We need the body tube of a two-pole DC motor. It carries the magnets, returns their flux and spaces the end castings 142.5 mm apart. Datum: its rear end and axis.

- **Magnets:** two 120° arcs, 80 mm outside with the glue, 75 long, lying from 29.5 to 104.5. They slide in from the rear and must stop there. Each pole gives 1.6 mWb.
- **Armature:** runs 0.7 mm inside the magnets, on bearings in the castings.
- **End castings:** spigots 86.92 mm across, 4 long. At one common angle each has a lug reaching 6.5 mm in: 3.7 mm across at 41 mm radius at the rear, 5.7 mm at 40 mm radius at the front. They set the angle of the field.
- **Clamping:** 4 kN along the axis.

The outside may not exceed 90 mm. Keep the weight down. 12,000 a year.

The flux sets the wall. Half a pole's 1.6 mWb goes each way round, and 5 mm over 85 mm of length would see 1.9 T before the ends take their share. That is as thin as I dare go, so the seat is 80 mm in a 90 mm tube and runs 5 mm past each end of the magnets.

Drawn S235 tube carries flux well and needs only sawing, boring, notching and paint. Beyond the seat the bore opens to 83 mm, which saves weight and leads the magnets in. A 2 mm land of 79 mm is left at 104.5 mm as their stop.

Both mouths are bored to 87 H7, 4.5 deep. The rear one is cut in the same chucking as the seat, since the 0.7 mm gap depends on their being concentric. Notches of 4 and 6 mm, 7 long, take the lugs. They leave 2 mm of wall, and their difference stops the tube going on backwards.

CAD program (OpenSCAD, mm):

```openscad
// Yoke tube.

$fn = 96;

FRAME = 90;
BODY_L = 192;  // rear face to mounting face
CHAMFER = 0.5;
COVER_L = 42;
FLANGE_T = 7.5;
TUBE_L = BODY_L - FLANGE_T - COVER_L;
TUBE_BORE = 80;  // H8, skimmed with the rear register, so that the air gap stays even
TUBE_EDGE = 0.3;
TUBE_END_BORE = 83;  // both ends are opened up, which saves weight and leads the magnets in
TUBE_END_LEAD = 3;
TUBE_SEAT_L = 85;  // the full wall, which carries the flux from pole to pole, runs on 5 past each end of the magnets
TUBE_STOP_D = 79;  // a land of the drawn bore, which stops the magnets
TUBE_STOP_L = 2;
REGISTER_D = 87;  // H7 at both ends of the tube
REGISTER_L = 4.5;
REAR_NOTCH_D = 4;
FRONT_NOTCH_D = 6;
NOTCH_REACH = 43;
NOTCH_L = 7;
LUG_ANGLE = 225;
MAGNET_L = 75;
CORE_Z = 75;
SHEETS = 136;
SHEET_T = 0.5;
CORE_L = SHEETS * SHEET_T;
MIDDLE_Z = CORE_Z + CORE_L / 2;

c = CHAMFER;
lip = TUBE_EDGE;
middle = MIDDLE_Z - COVER_L;
start = middle - TUBE_SEAT_L / 2;
stop = middle + TUBE_SEAT_L / 2;
magnet_end = middle + MAGNET_L / 2;

// (radius, z) outlines
end = [
    [TUBE_END_BORE / 2, REGISTER_L + c],
    [TUBE_END_BORE / 2 + c, REGISTER_L],
    [REGISTER_D / 2, REGISTER_L],
    [REGISTER_D / 2, lip],
    [REGISTER_D / 2 + lip, 0],
    [FRAME / 2 - lip, 0],
    [FRAME / 2, lip]
];
far_end = [for (i = [len(end) - 1 : -1 : 0]) [end[i][0], TUBE_L - end[i][1]]];

// The magnets' seat, with a lead-in at each end, and the magnets' stop
seat = [
    [TUBE_END_BORE / 2, stop + TUBE_END_LEAD],
    [TUBE_BORE / 2, stop],
    [TUBE_BORE / 2, magnet_end + TUBE_STOP_L],
    [TUBE_STOP_D / 2, magnet_end + TUBE_STOP_L],
    [TUBE_STOP_D / 2, magnet_end],
    [TUBE_BORE / 2, magnet_end],
    [TUBE_BORE / 2, start],
    [TUBE_END_BORE / 2, start - TUBE_END_LEAD]
];

module notch(d, z) {
    rotate(LUG_ANGLE)
        translate([NOTCH_REACH - d / 2, 0, z])
            cylinder(d = d, h = 2 * NOTCH_L, center = true);
}

difference() {
    rotate_extrude($fn = 360)
        polygon(concat(end, far_end, seat));

    // Notches for the lugs
    notch(REAR_NOTCH_D, 0);
    notch(FRONT_NOTCH_D, TUBE_L);
}
```
